The tail of a servo motor stands 34 mm out of a 140 mm bore in a robot's elbow and needs a cover. The bore lies in the middle of a flat machined face, 177 mm across, which can be tapped anywhere outside the bore. The tail is about 80 mm wide. The joint must reach IP54 in paint mist with a 1 mm gasket, squeezed to 0.85 mm, under the cover. It gets wiped down daily, may be knocked against work, and has to come off when the motor is changed. It should let the motor's heat out and look of a piece with the cast elbow. 200 a year are wanted.

The cover is a plain pot on a flange, sand-cast in A356. Aluminium carries the motor's heat to the outside, and a 4.5 mm wall stands knocks. At 200 a year a pattern is affordable where a die isn't.

Inside it is 41.5 mm deep. Counted from the squeezed gasket, the motor takes 33 mm of that, so 8 mm of air remain behind it.

The pot is 146 mm across, with 2° of draft so that it leaves the mould, and a 12 mm radius round its crown that wipes clean. Its flange is 174 mm wide and stays within the elbow's face. Six M5 screws sit on a 160 mm circle, near the middle of the land outside the bore, where their heads clear the pot's wall by 3 mm. The flange is 7 mm thick to press the gasket between screws 80 mm apart. Only its face and holes are machined.

CAD program (FreeCAD, mm):

```python
"""J3 motor cover."""

import math
import FreeCAD as App
import Part
from FreeCAD import Vector

DRAFT = 1.3
CLEARANCE = {3: 3.4, 4: 4.5, 5: 5.5, 6: 6.6, 8: 9, 10: 11, 12: 13.5, 16: 17.5}


def polar(r, angle):
    return r * math.cos(math.radians(angle)), r * math.sin(math.radians(angle))


def ring(d, count):
    """A bolt circle; it straddles the +x axis."""
    return [polar(d / 2, 180 / count + 360 * k / count) for k in range(count)]


def drafted(d, up, edge, parting=0, draft=DRAFT):
    """A round body on z = 0 that narrows upwards, with a rounded top edge; d is its diameter at the parting."""
    slope = math.tan(math.radians(draft))
    body = Part.makeCone(d / 2 + parting * slope, d / 2 - (up - parting) * slope, up)
    return body.makeFillet(edge, [e for e in body.Edges if e.CenterOfMass.z > up - 0.01])


# A cast motor cover that stands on its flange.
POT_WALL, POT_FLANGE = 4.5, 7
flange, d, height, edge = 174, 146, 46, 12


def pot_skin():
    return drafted(flange, POT_FLANGE, 2, parting=-3).fuse(drafted(d, height, edge, draft=2))


def pot_room():
    return drafted(d - 2 * POT_WALL, height - POT_WALL, edge - POT_WALL, draft=2)


screws = [Part.makeCylinder(CLEARANCE[5] / 2, POT_FLANGE + 2, Vector(x, y, -1)) for x, y in ring(160, 6)]

cover = pot_skin().cut(pot_room())
for screw in screws:
    cover = cover.cut(screw)

result = cover.removeSplitter()
Part.show(result)
```
